- Two of these arms and a cross-bar hold up the back of a child's folding chair (6,000 arms a year).
- Measure from the arm's pivot. The cross-bar's centre is at 318 mm; its round tenon, 16.9 in diameter and 15.5 long, enters the arm's inner face.
- The pivot is an 8 mm sleeve coming from the back rail. It ends 18 mm out from the arm's inner face, with a tight washer on it, 12 in diameter and 1.6 thick. The washer must sit below the outer face, and the arm needs about 0.5 mm of play.
- The arm pushes the bar into a seat with up to 430 N. Unloaded, it is lifted and swung by hand.
- In the lowest setting the bar's centre is 62 mm above the floor and the arm stands nearly upright.
- It gets wet, sandy and salty.

The load is small for a wooden strut. At the mortise the section is 34 × 20 less 17 × 16, or 408 mm², so 430 N gives about 1 MPa. The joints set the size. A 16 mm deep mortise needs 20 mm of thickness to keep 4 mm behind it, and 34 mm of width leaves 8.5 mm on each side.

Oiled acacia, routed from strip, suits the weather. The pivot hole is 8.5 mm, with a 12.5 mm recess 2.5 mm deep in the outer face. That sinks the washer and leaves the 0.5 mm of play.

Above the pivot the arm runs on only 16 mm. Under load the sleeve bears on the other side of the hole, toward the bar, so this short end carries only the prop's own weight. Below the bar it runs on 38 mm. That leaves 29.5 mm of wood beyond the mortise and still clears the floor by about 24 mm.

The part in FreeCAD (millimetres):

```python
"""Prop arm."""

import FreeCAD as App
import Part
from FreeCAD import Vector

RAIL_W, RAIL_T, EDGE_R, END_R = 34, 20, 2, 14
ARM_TOP, ARM_END, PROP_REACH = -16, 356, 318
MORTISE_D = 17
MORTISE_DEPTH = 16
RECESS_D = 12.5
NUT_L = 40
RUNNING_HOLE = 8.5
RAIL_GAP, END_PLAY = 2, 0.5
WASHER_RECESS = 2 * RAIL_T + RAIL_GAP + END_PLAY - NUT_L
start = ARM_TOP
end = ARM_END
mortises = [PROP_REACH]
bolts = [0]


def is_upright(edge):
    return abs(edge.Vertexes[0].Z - edge.Vertexes[-1].Z) > 0.001


part = Part.makeBox(RAIL_W, end - start, RAIL_T, Vector(-RAIL_W / 2, start, -RAIL_T))
part = part.makeFillet(END_R, [e for e in part.Edges if is_upright(e)])
part = part.makeFillet(EDGE_R, [e for e in part.Edges if not is_upright(e)])

for y in mortises:
    part = part.cut(
        Part.makeCylinder(MORTISE_D / 2, MORTISE_DEPTH, Vector(0, y, -MORTISE_DEPTH))
    )
for y in bolts:
    base = Vector(0, y, -RAIL_T)
    part = part.cut(Part.makeCylinder(RUNNING_HOLE / 2, RAIL_T, base))
    part = part.cut(Part.makeCylinder(RECESS_D / 2, WASHER_RECESS, base))

result = part
Part.show(result)
```
